A spray head hangs under an aircraft's arm. This part holds its electric motor and carries the liquid housing below it.

Distances down from the mounting plate's underside, mm:

- Four M3 × 10 screws come through the 4 mm plate, on a 31 circle at 45°
- The motor's lead enters on the axis, by a 10 mm hole in the plate
- Motor: 22 across, 40 long, shaft down; its face has a pilot 8 across and 2 high, and two M2.5 threads 17 apart
- The liquid housing has a recess 25.1 across and 3 deep, its floor at 58; two long M2.5 screws come up through it into the motor
- The motor runs at up to 16,000 rpm, gets warm and must stay dry; water can creep in along the lead
- 400 a year

Motor, housing and shaft share one axis, so this is a cup turned from 6061 bar, with the pilot hole, which centres the motor, and the tube's outside, which centres the housing, cut in one setting. Aluminium also carries the motor's heat to the outside air.

The tube is 25 mm outside and 22.5 inside. It fits the housing's recess directly, and leaves 0.25 mm round the motor. The floor is 3 mm thick, with an 8 mm hole for the pilot and two clearance holes. The long screws thus clamp housing, floor and motor together, and no other fastening is needed.

With the floor at 58 mm the motor's top lies 15 mm under the plate, which leaves room for the lead to bend. The flange is 38 mm across and 7 thick, tapped M3, so the 6 mm of screw that comes through the plate is fully used.

Water that followed the lead down would collect on the floor, and a drain wouldn't keep the motor dry. A 2 mm side hole with its lower edge 1 mm above the floor would let out only part of the water. The last 1 mm would stay, and surface tension can hold water in the 0.25 mm gap up to 2 × 0.072 / (1000 × 9.81 × 0.00025) = 0.059 m high, more than the motor's 40 mm. The housing's rim is level with the floor, so the gap could also draw in drops that stand on the rim.

The lead is therefore sealed into the plate's 10 mm hole with silicone, all round, once the stem is screwed to the plate and before the plate goes under the arm. The silicone is a neutral-cure one, as the acetic kind corrodes copper. To change the motor, the seal is cut and made anew.

The stem still needs a vent, or the air that the motor warms and cools would be drawn through its bearings. This is a 2 mm side hole, 11 mm under the plate. There the flange shelters it, and it opens into the free room above the motor, not into the gap.

CAD program (OpenSCAD, mm):

```openscad
// Stem. Heights count up from the arm's axis; the mounting plate's underside lies at z = -22.

$fn = 96;

eps = 0.01;

CLEAR_2_5 = 2.9;
PLATE_GAP = 36;
INNER_Z = PLATE_GAP / 2;
// the mounting plate's thickness; the flange's diameter, thickness and screw circle
FOOT_PLATE_T = 4;
FLANGE_D = 38;
FLANGE_T = 7;
FLANGE_CIRCLE = 31;
FLANGE_Z = -INNER_Z - FOOT_PLATE_T;
LEAD_IN = 0.3;
STEM_D = 25;
STEM_BORE = 22.5;
STEM_Z = -80;
STEM_FLOOR = 3;
SPIN_BOSS_D = 8;
SPIN_SCREW_Y = 8.5;
VENT_D = 2;

SPIN_FACE_Z = STEM_Z + STEM_FLOOR;
STEM_VENT_Z = FLANGE_Z - FLANGE_T - 2 * VENT_D;  // above the motor, in the flange's shelter; the motor's lead is sealed into the plate with silicone

// A hole from z = 0 down through the given depth.
module hole(d, depth) {
    translate([0, 0, -depth - eps])
        cylinder(d = d, h = depth + 2 * eps);
}

module stem() {
    difference() {
        rotate_extrude()
            polygon([
                [STEM_BORE / 2 + LEAD_IN, FLANGE_Z],
                [FLANGE_D / 2, FLANGE_Z],
                [FLANGE_D / 2, FLANGE_Z - FLANGE_T],
                [STEM_D / 2, FLANGE_Z - FLANGE_T],
                [STEM_D / 2, STEM_Z + 0.5],
                [STEM_D / 2 - 0.5, STEM_Z],
                [SPIN_BOSS_D / 2, STEM_Z],
                [SPIN_BOSS_D / 2, SPIN_FACE_Z],
                [STEM_BORE / 2, SPIN_FACE_Z],
                [STEM_BORE / 2, FLANGE_Z - LEAD_IN]
            ]);

        for (angle = [45 : 90 : 315])
            rotate([0, 0, angle])
                translate([FLANGE_CIRCLE / 2, 0, FLANGE_Z])
                    hole(3, FLANGE_T);

        for (y = [SPIN_SCREW_Y, -SPIN_SCREW_Y])
            translate([0, y, SPIN_FACE_Z])
                hole(CLEAR_2_5, STEM_FLOOR);

        translate([0, 0, STEM_VENT_Z])
            rotate([0, -90, 0])
                cylinder(d = VENT_D, h = STEM_D);
    }
}

stem();
```
